Between a robot's elbow casing and the cover that carries its forearm bearing, a greased spur gear needs a housing, 1,500 a year. From the casing's face, and about the gear's axis, the gear is 139.4 mm across and lies 28 to 42 mm out; its pinion, 16.6 mm across, runs 76 mm away at 19° above level, and a 38 mm motor boss round the pinion ends flush with the casing's face, give or take its gaskets. The cover's flange seats at 71 mm with a 148 mm spigot 19 mm long, and has two M5 screws of its own, 29 mm from the pinion's axis at -29° and 45°; eight M5 bolts clamp cover, housing and casing together at 80.5 mm radius, every 40° from 59°, with 4 mm pins at 119° and 279°, and must hold a bending moment of 430 N m.

Gear and pinion side by side give the housing its pear shape: 88.5 mm radius round the gear, and a lobe over the pinion. The bolts run through the wall, so it is about 16 mm thick. A moment of 430 N m pulls the outermost by about 4 × 430 / (8 × 0.161) = 1.3 kN, which M5 carries easily.

I sand cast it in A356, since it travels with the arm. Draft runs both ways from the middle, where a web is left in the casting. Screws through the web hold the piece while both ends are faced, and then it is milled out.

Round the gear the chamber is milled to 72.5 mm radius, 2.8 mm clear of the teeth. The front bore of 148 mm centres the cover. At the rear a relief of 42 mm, 2 deep, keeps the motor's boss from touching if its gaskets settle. A plugged port lets grease in.

CAD program (FreeCAD, mm):

```python
"""J4 housing, for the gear of the robot's fourth axis.

x runs from the casing toward the cover. The casing's face is at x = 100, the gear's axis at y = 0, z = 110; angles run from +y toward +z.
"""

import math
import FreeCAD as App
import Part
from FreeCAD import Vector

J4_Z = 110
DRAFT = 1.2
STOCK = 2  # on the machined faces of castings
LEAD = 0.5  # lead-in chamfer
MESH_SET = 0.034  # the J4 motor is slid toward its gear at the tightest tooth, which leaves 0.025 of backlash
PITCH = {3: 0.5, 4: 0.7, 5: 0.8, 6: 1, 8: 1.25, 10: 1.5, 12: 1.75, 16: 2, 20: 2.5}
CLEAR = {3: 3.4, 4: 4.5, 5: 5.5, 6: 6.6, 8: 9, 10: 11, 12: 13.5, 16: 17.5}
PORT_SIZE = 6
PORT_THREAD = 8
PORT_SEAT_D = 12
X = Vector(1, 0, 0)


def polar(r, angle, about=(0, 0)):
    return about[0] + r * math.cos(math.radians(angle)), about[1] + r * math.sin(math.radians(angle))


def both(v, about=0):
    return about - v, about + v


HUB_GAP = 4  # on the diameter of the motor's boss
CASING_FRONT = 100
J4_MODULE = 1
J4_PINION = 14
J4_WHEEL = 138
J4_MOTOR_ANGLE = 19
J4_AT = (0, J4_Z)
J4_MOTOR_AT = polar(J4_MODULE * (J4_PINION + J4_WHEEL) / 2 - MESH_SET, J4_MOTOR_ANGLE, J4_AT)
J4_BOSS_D = 38
J4_BOSS_ROOM = 2
J4_PARTING = 134
J4_SEAM = 171
J4_R = 88.5
J4_LOBE_R = 11
J4_ROOM_D = 148
J4_WEB = both(4, J4_PARTING)
J4_LOBE = [polar(29, J4_MOTOR_ANGLE + a, J4_MOTOR_AT) for a in (-48, 26)]
J4_BOLTS = [polar(80.5, a, J4_AT) for a in range(J4_MOTOR_ANGLE + 40, 360, 40)]
J4_DOWELS = [polar(80.5, a, J4_AT) for a in (119, 279)]
J4_PAD = [(-22, 180), (60, 168), (60, 191, 2), (-22, 204, 2)]  # flat top of housing and cover
J4_INLET = (104, J4_MOTOR_AT[0] + 14, (153, 135))  # for grease, along y: its plug's seat, its inner end, its place (x, z)


def outline(x, corners, less=0):
    """A wire at x through anticlockwise corners (y, z), or (y, z, radius) where they are rounded, drawn in by less."""
    points = [Vector(x, c[0], c[1]) for c in corners]
    turns = []
    for k, corner in enumerate(corners):
        before = X.cross(points[k] - points[k - 1]).normalize()
        after = X.cross(points[(k + 1) % len(points)] - points[k]).normalize()
        inward = (before + after) * (1 / (1 + before.dot(after)))
        if len(corner) == 3:
            centre = points[k] + inward * corner[2]
            radius = corner[2] - less
            middle = (before + after).normalize()
            turns.append([centre - n * radius for n in (before, middle, after)])
        else:
            turns.append([points[k] + inward * less])
    edges = []
    for k, turn in enumerate(turns):
        edges.append(Part.LineSegment(turns[k - 1][-1], turn[0]).toShape())
        if len(turn) == 3:
            edges.append(Part.Arc(*turn).toShape())
    return Part.Wire(edges)


def belt(x, *wheels):
    """The wire at x that a belt draws round circles (y, z, radius), given anticlockwise."""
    pairs = list(zip(wheels, wheels[1:] + wheels[:1]))
    normals = [math.degrees(math.atan2(b[1] - a[1], b[0] - a[0]) - math.acos((a[2] - b[2]) / math.dist(a[:2], b[:2]))) for a, b in pairs]
    edges = []
    for k, (a, b) in enumerate(pairs):
        sweep = (normals[k] - normals[k - 1]) % 360
        start, middle, end = [Vector(x, *polar(a[2], normals[k - 1] + sweep * f, a)) for f in (0, 0.5, 1)]
        edges.append(Part.Arc(start, middle, end).toShape())
        edges.append(Part.LineSegment(end, Vector(x, *polar(b[2], normals[k], b))).toShape())
    return Part.Wire(edges)


def pad(sketch, start, end):
    """A solid along x, narrowing by the draft."""
    less = abs(end - start) * math.tan(math.radians(DRAFT))
    return Part.makeLoft([sketch(start), sketch(end, less)], True, True)


def hole(d, mouth, floor, at):
    return Part.makeCylinder(d / 2, abs(floor - mouth), Vector(mouth, *at), Vector(floor - mouth, 0, 0))


def cone(d, end_d, mouth, floor, at):
    return Part.makeCone(d / 2, end_d / 2, abs(floor - mouth), Vector(mouth, *at), Vector(floor - mouth, 0, 0))


def tapped(size, mouth, end, at):
    """A blind thread, drilled three pitches deeper."""
    core, floor = round(size - PITCH[size], 1), end + math.copysign(3 * PITCH[size], end - mouth)
    return [hole(size, mouth, end, at), hole(core, mouth, floor, at)]


def dowelled(d, mouth, end, at):
    """A reamed blind hole, which ends in the drill's point."""
    way = math.copysign(1, end - mouth)
    shoulder = end + way * 0.5
    return [hole(d, mouth, end, at),
            cone(d, d - 0.2, end, shoulder, at),
            cone(d - 0.2, 0, shoulder, end + way * (0.3 * d + 0.45), at)]


def grease_port(face, end, at):
    """A spot face for the plug's collar, its thread, and the passage."""
    skin = face + 6
    return [Part.makeCylinder(d / 2, skin - floor, Vector(at[0], skin, at[1]), Vector(0, -1, 0))
            for d, floor in ((PORT_SEAT_D, face), (PORT_SIZE, face - PORT_THREAD), (PORT_SIZE - PITCH[PORT_SIZE], end))]


def pear(x, less=0):
    """Round the big gear, with an angular lobe over the pinion."""
    return belt(x, (*J4_AT, J4_R - less), *[(*corner, J4_LOBE_R - less) for corner in J4_LOBE])


def casing_side(x, less=0):
    return belt(x, (*J4_AT, J4_R - less), (*J4_MOTOR_AT, 29 - less))


def flat_top(x, less=0):
    return outline(x, J4_PAD, less)


def j4_chamber(x, less=0):
    return belt(x, (*J4_AT, J4_ROOM_D / 2 - 2 - less), (*J4_MOTOR_AT, 17 - less))


def j4_housing_casting():
    faces = (CASING_FRONT - STOCK, J4_SEAM + STOCK)
    housing = pad(pear, J4_PARTING, J4_SEAM + STOCK)
    housing = housing.fuse(pad(casing_side, J4_PARTING, CASING_FRONT - STOCK))
    for face in faces:
        housing = housing.fuse(pad(flat_top, J4_PARTING, face))
    housing = housing.removeSplitter()
    for mouth, web in zip(faces, J4_WEB):  # the web holds it for milling
        housing = housing.cut(pad(j4_chamber, mouth, web))
    return housing


housing = j4_housing_casting()
housing = housing.cut(Part.makeBox(5, 300, 230, Vector(CASING_FRONT - 5, -150, 0)))
housing = housing.cut(Part.makeBox(5, 300, 230, Vector(J4_SEAM, -150, 0)))
housing = housing.cut(Part.Face(j4_chamber(J4_SEAM, -0.5)).extrude(Vector(J4_WEB[0] - 4 - J4_SEAM, 0, 0)))

cuts = [hole(J4_ROOM_D, J4_SEAM, J4_SEAM - 24, J4_AT),
        cone(J4_ROOM_D + 2 * LEAD, J4_ROOM_D, J4_SEAM, J4_SEAM - LEAD, J4_AT)]
cuts.append(hole(J4_BOSS_D + HUB_GAP, CASING_FRONT, CASING_FRONT + J4_BOSS_ROOM, J4_MOTOR_AT))  # clears the motor's boss
cuts += [hole(CLEAR[5], J4_SEAM, CASING_FRONT, at) for at in J4_BOLTS]
for at in J4_LOBE:
    cuts += tapped(5, J4_SEAM, J4_SEAM - 13, at)
for at in J4_DOWELS:
    cuts += dowelled(4, CASING_FRONT, CASING_FRONT + 9, at)
cuts += grease_port(*J4_INLET)
for tool in cuts:
    housing = housing.cut(tool)

result = housing.removeSplitter()
Part.show(result)
```
